Two of these hang a surgical robot on an operating table's side rail; 200 are needed a year. A moving jaw below is pulled up by a screw spindle and squeezes the rail against this part.

Datum: the top front edge of the clamp bar whose front face the rail lies against; y toward the table, z up, x = 0 at the spindle.

- Rails: 25 × 10 and 28.6 × 9.5 mm. Their upper edge should rest 21 to 22 mm below the bar's top.
- The rail must be drawn tight against the bar, whichever its thickness.
- Spacers behind the rail leave only 4.5 mm of its back free at each edge of the 25 mm rail, and 6.3 mm on the other.
- On the bar's top: 8 mm spindle at y = −22, 5 mm guide pin of the jaw at y = −7.5, two M5 threads at x = ±17, y = −17.
- The spindle pulls with 1.9 kN, and its shoulder bears on this part.
- Keep within 28 mm of the spindle sideways.

Only a short lip fits behind the rail. It is 4.2 mm thick and takes 4 to 5 mm of the rail's back. A plain lip would leave play on the thinner rail, so its root is a ramp at 30° to the vertical: as the spindle tightens, the rail's edge slides up it and is wedged against the bar.

Without friction the ramp turns 1.9 kN into 3.3 kN of pull. Both bend the 8 mm plate on top of the bar. At the screws that is 1.9 × 27 + 3.3 × 26 = 137 N m on (46 − 11) × 8² / 6 = 373 mm³, about 370 MPa. 6061 would yield; 7075-T6, at about 500 MPa, holds.

The profile is constant over 46 mm of width, so it is milled from one end, with the mouth and holes from below. The bores for spindle and guide pin are reamed 0.05 mm over size, since both turn or slide here.

The model, in CadQuery:

```python
"""Hook. Hangs on the table rail's upper edge; x = 0 is its spindle.

The bar's top front edge, the brief's datum, lies at y = -102, z = 347 here, and y runs away from the table.
"""

import math
import cadquery as cq

DISC_FACE = -69
RAIL_FACE = -102
RAIL_THICK = 10.3
HOOK_WIDE = 46
SPINDLE_Y = -80
LIP_FRONT = -116.5
LIP_TIP = 321
RAIL_TOP, TOWER_TOP = LIP_TIP + 7, 347  # the root of the hooks, and the bar under them; each lip takes 4 of the rail's back, and passes spacers of 16
RAMP = 30
ROOT_GAP = 8.3
JAW_BLADE = (-99, -90)
JAW_PIN, JAW_PIN_Y = (5, 40), sum(JAW_BLADE) / 2  # it runs in the hook, and keeps the open jaw upright
HOOK_TOP = TOWER_TOP + 8
SIDES = (-1, 1)

CLEARANCE = {2: 2.4, 2.5: 2.9, 3: 3.4, 4: 4.5, 5: 5.5, 6: 6.6, 8: 9}

HOOK_SCREWS = [(side * 17, SPINDLE_Y - 5) for side in SIDES]


def ramp_rise(gap):
    """How far from its root a ramp stands so far off the bar."""
    return (gap - ROOT_GAP) / math.tan(math.radians(RAMP))


lip = RAIL_FACE - RAIL_THICK
hook = (
    cq.Workplane("YZ")
    .polyline([
        (DISC_FACE - 1, HOOK_TOP),
        (LIP_FRONT, HOOK_TOP),
        (LIP_FRONT, LIP_TIP),
        (lip, LIP_TIP),
        (lip, RAIL_TOP - ramp_rise(RAIL_THICK)),
        (RAIL_FACE - ROOT_GAP, RAIL_TOP),
        (RAIL_FACE, RAIL_TOP),
        (RAIL_FACE, TOWER_TOP),
        (DISC_FACE - 1, TOWER_TOP),
    ])
    .close()
    .extrude(HOOK_WIDE / 2, both=True)
)
hook = hook.edges("<Y and >Z").fillet(5)
hook = hook.edges("|X and <Z").fillet(1)

hook = (
    hook.faces(">Z").workplane(origin=(0, 0, HOOK_TOP))
    .pushPoints(HOOK_SCREWS).hole(CLEARANCE[5])
    .pushPoints([(0, SPINDLE_Y)]).hole(8 + 0.05)
    .pushPoints([(0, JAW_PIN_Y)]).hole(JAW_PIN[0] + 0.05)
)

result = hook
```
